At the end of a hollow robot wrist, this part carries the welding torch and lets its cable, up to 45 mm across, pass through the oiled gearing. Taking the output face of the last reducer as zero, that reducer has a 56 mm bore and eight M4 threads on a 63 mm circle, and the gears behind it leave a 54 mm bore. The oil is held by two fixed lip seals, one for an 80 mm diameter at 0.5 to 7.5 mm in front and one for 52 mm at 45 to 52 mm behind. A 70 x 1.5 mm O-ring in the reducer's output face, in a groove 69.5 to 73.5 mm across, keeps oil from the screws and needs a flat, unbroken face against it. The tool side is to lie 12 mm in front, with the ISO 9409-1-63-4-M6 bolt pattern; 8 kg at 3 g gives 45 N m of bending, the drive 55 N m of torque. Yearly need: 600.

Flange and cable liner are one piece, so no joint between them can leak oil. It is turned from 42CrMo4, and both seal tracks are ground, with lead-ins for the lips.

The 50 mm bore gives the cable 5 mm of play. Behind the flange the liner is 53 mm outside, which clears the gears by 0.5 mm a side, and steps to 52 mm at the rear seal. A spigot with an O-ring groove centres the part in the reducer's bore.

The rim is 80 mm, both seal track and outer locating diameter for the tool. The bore takes the place of the standard's 40 mm recess.

Eight sunk M4 screws hold it. At 5 kN each and a friction of 0.15 they carry 8 × 5,000 × 0.15 × 0.0315 = 189 N m, against 55. The M6 threads are blind, 6.5 mm deep; their drill points stop 1 mm short of the back. A scribed line marks the zero.

The part in build123d (millimetres):

```python
"""Tool flange."""

import math
from typing import NamedTuple
from build123d import *

X, Y, Z = Vector(1, 0, 0), Vector(0, 1, 0), Vector(0, 0, 1)
CUT = Mode.SUBTRACT
COARSE = {3: 0.5, 4: 0.7, 5: 0.8, 6: 1, 8: 1.25, 10: 1.5, 16: 2}
CLEAR = {3: 3.4, 4: 4.5, 5: 5.5, 6: 6.6, 8: 9, 10: 11, 16: 18}


class Holes(NamedTuple):
    """Like holes: their mouths, the way out of the metal, size and depth. spot is a counterbore over the mouth, (diameter, height), or if sunk a countersink."""
    mouths: list
    out: Vector
    d: float
    depth: float
    pitch: float = 0
    blind: bool = False
    spot: tuple = None
    sunk: bool = False

    @property
    def drilled(self):
        return self.depth + 3 * self.pitch * self.blind

    def behind(self, gap=0):
        """Where these holes meet the piece under them."""
        return [p - self.out * (self.depth + gap) for p in self.mouths]


class Notch(NamedTuple):
    """A 90 degree V groove: its middle on the face, the way out of the metal, the way it runs, length and depth."""
    at: Vector
    out: Vector
    along: Vector
    length: float
    depth: float


def plain(mouths, out, d, depth, **more):
    return Holes([Vector(p) for p in mouths], Vector(out), d, depth, **more)


def clear(mouths, out, screw, depth, **more):
    return plain(mouths, out, CLEAR[screw], depth, **more)


def tapped(mouths, out, d, depth, blind=True, pitch=None, **more):
    return plain(mouths, out, d, depth, pitch=pitch or COARSE[d], blind=blind, **more)


def polar(radius, angle):
    return radius * math.cos(math.radians(angle)), radius * math.sin(math.radians(angle))


def facing(origin, out, across=None):
    """The plane at origin whose normal is out."""
    out = Vector(out)
    return Plane(origin, across or (Y if abs(out.X) > 0.999 else (X - out * out.X).normalized()), out)


def plan(z):
    """The plane of (x, y) at that height."""
    return Plane.XY.offset(z)


def on(plane, spots):
    return [plane.from_local_coords(tuple(p)) for p in spots]


def ring(plane, radius, count, start=0, step=None):
    return on(plane, [polar(radius, start + k * (step or 360 / count)) for k in range(count)])


FLANGE_X = 80
FIT = 0.02
MARK_DEPTH = 0.4
GUIDE_TUBE = 53
PASSAGE = 50
A6_OUTPUT_X = 68
FLANGE_D = 80
FLANGE_CIRCLE = 63
LINER_TRACK = 52
LINER_BACK = 12
CORD_GROOVE = 2
CORD_DEPTH = 1.15
SPIGOT_RING_Z = -4
SPIGOT_R = 28 - FIT
SPIGOT = 8
FLANGE_T = FLANGE_X - A6_OUTPUT_X
FLANGE_BOLTS = clear(ring(plan(FLANGE_T - 5), FLANGE_CIRCLE / 2, 8, 22.5), Z, 4, FLANGE_T - 5, spot=(8, 5))
FLANGE_HOLES = [FLANGE_BOLTS, tapped(ring(plan(FLANGE_T), FLANGE_CIRCLE / 2, 4, 45), Z, 6, 6.5), plain(ring(plan(FLANGE_T), FLANGE_CIRCLE / 2, 1), Z, 6, 7, blind=True)]
FLANGE_MARK = Notch(Vector(FLANGE_D / 2 - 3, 0, FLANGE_T), Z, X, 8, MARK_DEPTH)
C = 0.5  # chamfer


def bore(d, z0, z1):
    return [(d / 2 + C, z0), (d / 2, z0 + C), (d / 2, z1 - C), (d / 2 + C, z1)]


def cord_groove(r, z):
    """An O-ring's groove in an outside of that radius."""
    low, high = z - CORD_GROOVE / 2, z + CORD_GROOVE / 2
    return [(r, low), (r - CORD_DEPTH, low), (r - CORD_DEPTH, high), (r, high)]


LINER_END = LINER_BACK + 2 - A6_OUTPUT_X
TOOL_FLANGE = ([(LINER_TRACK / 2 - 0.4, LINER_END), (LINER_TRACK / 2, LINER_END + 1.5), (LINER_TRACK / 2, LINER_END + 11), (GUIDE_TUBE / 2, LINER_END + 12),
                (GUIDE_TUBE / 2, -SPIGOT), (SPIGOT_R - C, -SPIGOT), (SPIGOT_R, C - SPIGOT), (SPIGOT_R, 0), (FLANGE_D / 2 - 0.8, 0), (FLANGE_D / 2, 1.5),
                (FLANGE_D / 2, FLANGE_T - C), (FLANGE_D / 2 - C, FLANGE_T)], [(PASSAGE / 2 + 0.2, LINER_END), (PASSAGE / 2, LINER_END + C), *bore(PASSAGE, 0, FLANGE_T)[2:]])


def outline(corners, plane=Plane.XY):
    """A face within corners (u, v) or (u, v, radius)."""
    points, ends = [Vector(c[0], c[1]) for c in corners], []
    for k, (corner, p) in enumerate(zip(corners, points)):
        radius = corner[2] if len(corner) > 2 else 0
        a, b = (points[k - 1] - p).normalized(), (points[(k + 1) % len(points)] - p).normalized()
        if radius:
            half = math.acos(a.dot(b)) / 2
            ends.append((p + a * (radius / math.tan(half)), p + (a + b).normalized() * (radius / math.sin(half) - radius), p + b * (radius / math.tan(half))))
        else:
            ends.append((p,))
    edges = []
    for last, this in zip(ends[-1:] + ends, ends):
        edges += [Edge.make_line(last[-1], this[0])] + ([Edge.make_three_point_arc(*this)] if len(this) > 1 else [])
    return plane * Face(Wire(edges))


def turn(profile, axis=Plane.XY, mode=Mode.ADD):
    """Revolves a half section (radius, height) about the normal of axis."""
    revolve(outline(profile, Plane(axis.origin, axis.x_dir, -axis.y_dir)), Axis(axis.origin, axis.z_dir), mode=mode)


def turned(shape):
    outside, inside = shape
    turn(outside + (inside[::-1] if inside else [(0, outside[-1][1]), (0, outside[0][1])]))


def pad(corners, plane, height, mode=Mode.ADD):
    extrude(outline(corners, plane), height, dir=plane.z_dir, mode=mode)


def drill(*patterns):
    for h in patterns:
        r, core = h.d / 2, (h.d - h.pitch) / 2
        mouth = [(0, h.spot[1]), (h.spot[0] / 2, h.spot[1]), (h.spot[0] / 2, 0), (r, 0)] if h.spot else [(0, 0.5), (r, 0.5)]
        if h.sunk:
            mouth[2:] = [(r, h.spot[1] - h.spot[0] / 2 + r)]
        run_out = [(core, -h.depth), (core, -h.drilled)] if h.pitch else []
        end = [(r, -h.depth), *run_out, (0, -h.drilled - 0.6 * core)] if h.blind else [(r, -h.depth - 0.5), (0, -h.depth - 0.5)]
        with BuildPart() as hole:
            turn(mouth + end)
        add([facing(p, h.out).location * hole.part for p in h.mouths], mode=CUT)


def scribe(*notches):
    for n in notches:
        end = Plane(n.at - n.along * n.length / 2, n.out, n.along)
        pad([(-n.depth, 0), (0.5, -n.depth - 0.5), (0.5, n.depth + 0.5)], end, n.length, CUT)


with BuildPart() as flange:
    turned(TOOL_FLANGE)
    turn(cord_groove(SPIGOT_R, SPIGOT_RING_Z), mode=CUT)
    drill(*FLANGE_HOLES)
    scribe(FLANGE_MARK)

result = flange.part
```
